- Dark panel round a two-lens camera above a touchscreen; it hides the module behind. 50 a year, indoors, wiped with cleaner.
- Datum: middle of the opening that it fills: 114 × 24, 4 mm corners, in a 3 mm ABS wall. It should lie flush on both sides.
- Lenses: barrels of 11 mm at 10.5 either side, their fronts 0.5 below the surface. Nothing may blur or colour the picture.
- Lamps: at 25 either side, three in a column, each 3.5 square, 5 apart.
- Microphones: at 46 either side; they need open air.
- Load: a finger's push.

A clear pane over the lenses would throw the lamps' light back into the picture. I make the panel opaque and let every device look through its own hole. Black acrylic 3 mm thick is flush with the wall, and the laser cuts outline and holes in one go. The cut leaves the edges under stress, and glue or a cleaner with alcohol in it can craze them. So the panel is annealed before it is bonded: two hours at 80 °C, then cooled slowly.

The outline is 113.8 × 23.8, so there is 0.1 mm of glue all round, and the full 3 mm edge is bonded. Lens holes are 11.4, which leaves 0.2 mm round each barrel. Each lamp column gets one slot of 4.5 × 14.5 rather than three small holes with thin webs. Two 3 mm holes serve the microphones. The narrowest strip left, above and below the slots, is 4.6 mm.

The model, in CadQuery:

```python
"""Camera window."""

import cadquery as cq

WALL = 3  # thermoformed covers
BOND = 0.1  # glue line
CAMERA_WINDOW = (114, 24)
CAMERA_LENSES = 21
CAMERA_LAMPS, CAMERA_LAMP, LAMP_PITCH = 50, 3.5, 5  # three lamps beside each lens
SIDES = (1, -1)

lamp_slots = (
    cq.Sketch()
    .push([(side * CAMERA_LAMPS / 2, 0) for side in SIDES])
    .rect(CAMERA_LAMP + 1, 2 * LAMP_PITCH + CAMERA_LAMP + 1)
    .reset()
    .vertices()
    .fillet(0.5)
)

window = (
    cq.Workplane("XY")
    .rect(CAMERA_WINDOW[0] - 2 * BOND, CAMERA_WINDOW[1] - 2 * BOND)
    .extrude(WALL)
    .edges("|Z")
    .fillet(4 - BOND)
)
window = window.cut(
    cq.Workplane("XY")
    .pushPoints([(side * CAMERA_LENSES / 2, 0) for side in SIDES])
    .circle(11.4 / 2)
    .extrude(WALL)
)
window = window.cut(
    cq.Workplane("XY")
    .pushPoints([(side * 46, 0) for side in SIDES])
    .circle(3 / 2)
    .extrude(WALL)
)  # microphone ports
window = window.cut(cq.Workplane("XY").placeSketch(lamp_slots).extrude(WALL))

result = window
```
